The front bearing of a 750 W servo motor must not move along its axis, and this piece clamps its outer ring from behind. The datum is the front bracket's inner face, square to the shaft.

The bearing's rear face lies level with that datum, brought there by a shim chosen to each bearing. Its outer ring measures 42 mm outside and 35 mm inside; inside that are a seal and the turning inner ring, 27 mm across. The shaft behind it is 25 mm. The bracket has a round recess here, 71 mm across and 3 mm deep. Its floor is the datum: a rim round the bearing, 50 mm across, and a boss at each screw; between them the bracket is cored 7 mm deeper. The winding's insulation starts at 4 mm, in two rings that clear the screws. Three M3 screws come through the bracket from the front, on a 56.2 mm circle at 90°, 210° and 330°. They end 4.2 mm behind the datum, and around them the winding starts at 5.4 mm.

The shaft can push rearward with 147 N. 20,000 a year.

Nuts would fit only behind a thinner plate: an M3 nut is 2.4 mm high, so behind 2 mm of steel it would reach 2 + 2.4 = 4.4 mm, but behind 3 mm it would reach 5.4 mm and touch the winding. They would also be three loose pieces, each to be held from behind while its screw is driven. So I make the plate its own nut. Steel 3 mm thick fills the recess's depth and gives each M3 screw six turns of thread. The load is light, 147 / 3 = 49 N a screw, so plain DC01 is enough.

The hole is 36 mm. It clears the bearing's seal and inner ring, and still bears on the outer ring over a band about 2.7 mm wide. The outside is 66 mm, which drops into the 71 mm recess with over 2 mm to spare all round, and leaves 3.4 mm of metal outside each thread.

At 20,000 a year I stamp it. A compound die cuts hole and outside in one stroke, which keeps the ring concentric and flat. The three holes are then drilled and tapped. Tumbling takes off the burr that would tilt the bearing, and zinc keeps rust out of it.

The part in FreeCAD (millimetres):

```python
"""Holding plate. Clamps the front bearing's outer ring from inside"""

import math
import FreeCAD as App
import Part
from FreeCAD import Vector


class Large:
    """750 W, 2.39 N m at 3,000 rpm, 4.4 A."""
    plate_screw_circle, plate_screw_angles = 56.2, (90, 210, 330)
    lip, holding, holding_thick = 36, 66, 3


def polar(radius, angle):
    return radius * math.cos(math.radians(angle)), radius * math.sin(math.radians(angle))


def on_circle(diameter, angles):
    return [polar(diameter / 2, a) for a in angles]


m = Large

plate = Part.makeCylinder(m.holding / 2, m.holding_thick)
plate = plate.cut(Part.makeCylinder(m.lip / 2, m.holding_thick))
for x, y in on_circle(m.plate_screw_circle, m.plate_screw_angles):
    plate = plate.cut(Part.makeCylinder(3 / 2, m.holding_thick, Vector(x, y, 0)))

result = plate
Part.show(result)
```
